Mains and probe leads drop from a heated tray into the console under it and cross 27 mm of open air on the way. They need a guard that keeps fingers out and is earthed, so that a lead that chafes through blows the fuse.

Datum: top face of the console, at the centre of the leads. The console top is earthed steel sheet, 1.5 mm thick. The tray's underside is at z 27 and reaches about 120 °C; its heat must not be led into the console. Leads, cable ties and an earth screw under the tray all lie within 35.5 mm of the axis. A heat shield surrounds the guard from z 10.5 to 12, with a hole of 78 mm.

The guard carries no load beyond a knock during assembly. 300 are needed each year, and there is no tooling budget.

The inside must clear a circle of 71 mm and the outside must pass a 78 mm hole. Stock steel tube of 76 × 1.5 mm does both: its 73 mm bore leaves 1 mm round these parts, and the shield stays 1 mm away outside.

S235 steel welds directly to the console top. The weld is also the earth path, so no separate wire is needed. The wall equals the 1.5 mm sheet, which makes an even weld. Powder coat follows the welding.

The length is 26 mm, 1 mm short of the tray. Touching it, the tube would lead heat from 120 °C metal straight into the console; the gap prevents that and is still far too narrow for a finger. A square saw cut at each end is all the shaping it takes.

CAD program (build123d, mm):

```python
"""Lead tube."""

from build123d import *

SHEET = 1.5
HEIGHT = 106
FOOT_H = 20
POST_H = 15
SPACER_H = 10.5
TUBE_D = 76
TUBE_WALL = 1.5
TUBE_PLAY = 1
TOP_Z = FOOT_H + HEIGHT
TRAY_Z = TOP_Z + SPACER_H + SHEET + POST_H
TUBE_L = TRAY_Z - TOP_Z - TUBE_PLAY
UP = (Align.CENTER, Align.CENTER, Align.MIN)
outside = TUBE_D
bore = TUBE_D - 2 * TUBE_WALL
length = TUBE_L

with BuildPart() as ring:
    Cylinder(outside / 2, length, align=UP)
    Hole(bore / 2)

result = ring.part
```
